For launch, a rover's arm is tied down by a cable that loops round a post on the shoulder bracket. This piece lifts the post, so that the loop clears the bracket's flat top by at least 15 mm. It stands over an M8 thread that lies 20 mm from the bracket's front edge and 22 mm from a pocket behind; a second anchor's thread is 42 mm to the side. The post's foot is 28 mm across, and one M8 screw clamps post and piece down with 10 kN. The cable's sideways pull reaches its top as up to 1 kN and 60 N·m. Nights fall to −135 °C. Two are needed a year.

Everything round the thread allows a round piece of about 40 mm, so I turn a plain ring 40 mm across and 18 mm high. It ends flush with the bracket's front edge, stays 2 mm off the pocket, and leaves 2 mm to a neighbour of the same size. The wide base helps: over 18 mm of height the post's 60 N·m grow to 78, and clamped with 10 kN, the piece would tip only at nearly 200.

The 9 mm bore clears the M8 screw. The upper edge has a 4 mm chamfer, so a slack cable finds no sharp corner; the flat that remains is 32 mm across and carries the whole 28 mm foot.

Under the foot the clamping pressure is about 20 MPa, so 6061 aluminium is ample. Lathe work from both ends is all that it needs.

CAD program (build123d, mm):

```python
"""Outer lock seat."""

import math
from build123d import *

LEAD_IN = 0.5
CLEAR = {3: 3.4, 4: 4.5, 5: 5.5, 6: 6.6, 8: 9, 10: 11, 12: 13.5}
LOCK_SEAT_D = 40
LOCK_SEAT_H = 18


def chamfered(points, size=LEAD_IN, but=None):
    """A half section (r, z) with a lead-in on each square outside corner, but for one that is to be rounded."""
    corners = [Vector(p) for p in points]
    turn = math.copysign(1, sum(a.cross(b).Z for a, b in zip(corners, corners[1:] + corners[:1])))
    out = []
    for a, b, c in zip(corners[-1:] + corners, corners, corners[1:] + corners[:1]):
        if b.X > 0 and (b.X, b.Y) != but and turn * (b - a).normalized().cross((c - b).normalized()).Z > 0.95:
            cut = min(size, 0.34 * (b - a).length, 0.34 * (c - b).length)
            out += [b + (a - b).normalized() * cut, b + (c - b).normalized() * cut]
        else:
            out.append(b)
    return [(p.X, p.Y) for p in out]


def half_section(points):
    with BuildSketch(Plane.XZ, mode=Mode.PRIVATE) as section:
        with BuildLine():
            Polyline(*points, close=True)
        make_face()
    return section.sketch


def lock_seat_profile():
    """Half section (r, z) of the ring that lifts the launch restraint's post; z = 0 lies on the bracket."""
    r = LOCK_SEAT_D / 2
    return chamfered([(CLEAR[8] / 2, 0), (r, 0), (r, LOCK_SEAT_H - 4), (r - 4, LOCK_SEAT_H), (CLEAR[8] / 2, LOCK_SEAT_H)])


profile = lock_seat_profile()

with BuildPart() as piece:
    revolve(half_section(profile), Axis.Z)

result = piece.part
```
